When a robot's upper arm leans too far back, its flat rear wall comes down on the shoulder casting. This part goes between them.

- The wall lands 84 mm from the joint's axis, parallel to the seat. First touch must come when the wall is 10 mm from the seat.
- The arm must stop within 3.6 mm after that, before other metal meets.
- The moving arm brings 14 J at half speed and 56 J at full speed. The drive may still push with 96 N·m.
- The seat is a flat recess, 22 by 56 mm and at most about 5.5 mm deep, open along its upper long side, in cast aluminium that can be tapped.
- The arm's wall is painted aluminium and must not strike steel.
- Fitters must be able to replace the part after a crash.

Quantity: 1,000 a year.

I need enough rubber volume to take the energy in 3.6 mm. Polyurethane of 70 Shore D takes about 8 J/cm³ when squeezed by a third. A block 50 by 16 mm and 10 mm thick holds 7.5 cm³ after its holes, so it takes about 60 J at a third and some 70 J at 3.6 mm. Half speed brings 14 J, full speed brings 56 J, and the drive adds about 4 J over the stroke. At full speed that makes 60 J, which leaves only about 10 J to spare. These figures need a drop test.

The block is 6 mm smaller than the recess both ways, which leaves 3 mm to each wall for it to swell. At 3.6 mm of stroke its sides move out by about 3 mm on average and by more at mid-height, so they press on the recess's three walls near the end and stiffen the block. Above the recess and on its open side they stay free. The drop test must be done in a recess of the real size and shape, since a fourth wall would make the block seem stiffer.

Two M3 screws hold it, 32 mm apart. Their heads lie 4 mm below the face, so at full stroke the arm still clears them by 0.4 mm. The section is constant, so the block is sawn from bar and then counterbored. No mould is needed.

The model, in CadQuery:

```python
"""J2 rear buffer."""

import cadquery as cq

CLOSE = {3: 3.2}  # where the screws locate the part
HEAD = {3: (5.5, 2.5)}  # ISO 4762: head, key

wide, long, thick, r = 16, 50, 10, 1
free = 4  # 3.6 of stroke, about 70 J
screws = [(0, -16), (0, 16)]

buffer = (
    cq.Workplane("XY")
    .box(wide, long, thick, centered=(True, True, False))
    .edges("|Y")
    .fillet(r)
)

# counterbores and screws
buffer = (
    buffer.faces(">Z")
    .workplane(origin=(0, 0, thick))
    .pushPoints(screws)
    .cboreHole(CLOSE[3], HEAD[3][0] + 0.5, free + 3)
)

result = buffer
```
